We need the pivot between a breaker's cradle and the two toggle links that hang on it, 200,000 a year.

The cradle is 2 mm thick, lies in the mid-plane and has a 4.15 mm hole. A link lies on each side, 1.5 mm thick with a 3.1 mm hole. The links must act as one piece, so they are fixed to the pivot, while the cradle turns on it through about 30° at every operation. It may not be pinched.

With the breaker on, each link pushes with about 200 N, so the cradle takes 400 N. At each switching the main springs swing past the ends of the pivot, their coils 4.3 mm from the mid-plane. The joint is greased at assembly and cannot be reached afterwards.

The middle of this pivot is a bearing and its ends are a fixing, so the two need different diameters and different hardness.

The middle is 4 mm across and 2.2 mm long. Its shoulders hold the links apart and leave the 2 mm cradle 0.2 mm of play, however hard the ends are riveted. It bears 400/(4 x 2) = 50 MPa and is hardened and ground, since it cannot be greased again. 16MnCr5 allows that while the ends stay soft.

The ends are 3 mm across and are upset over the links to 4.25 mm wide and 0.6 mm high. They finish 3.2 mm from the mid-plane, 1.1 mm short of the springs.

The weakest section is the step down to 3 mm. Each link's load acts 0.75 mm outside it: 200 x 0.75/2.65 = 57 MPa in bending. The blank is cold headed from wire, with its ends extruded.

The part in CadQuery (millimetres):

```python
"""Link rivet."""

import cadquery as cq

SHEET = 1.5
PIN = 3
AXLE = 4
UPPER_X = 1.1


def stepped(*steps):
    """A round piece from (diameter, from, to) steps along z."""
    piece = cq.Workplane("XY")
    for d, z0, z1 in steps:
        piece = piece.union(
            cq.Workplane("XY", origin=(0, 0, z0)).circle(d / 2).extrude(z1 - z0)
        )
    return piece


def tail(z, way, blank):
    """A rivet's end beyond z: plain as headed, upset once it is fitted."""
    d, length = (PIN, 1.2) if blank else (4.25, 0.6)
    return d, *sorted((z, z + way * length))


blank = False
shoulder = UPPER_X

out = shoulder + SHEET

result = stepped(
    (AXLE, -shoulder, shoulder),
    (PIN, -out, out),
    tail(out, 1, blank),
    tail(-out, -1, blank),
)
```
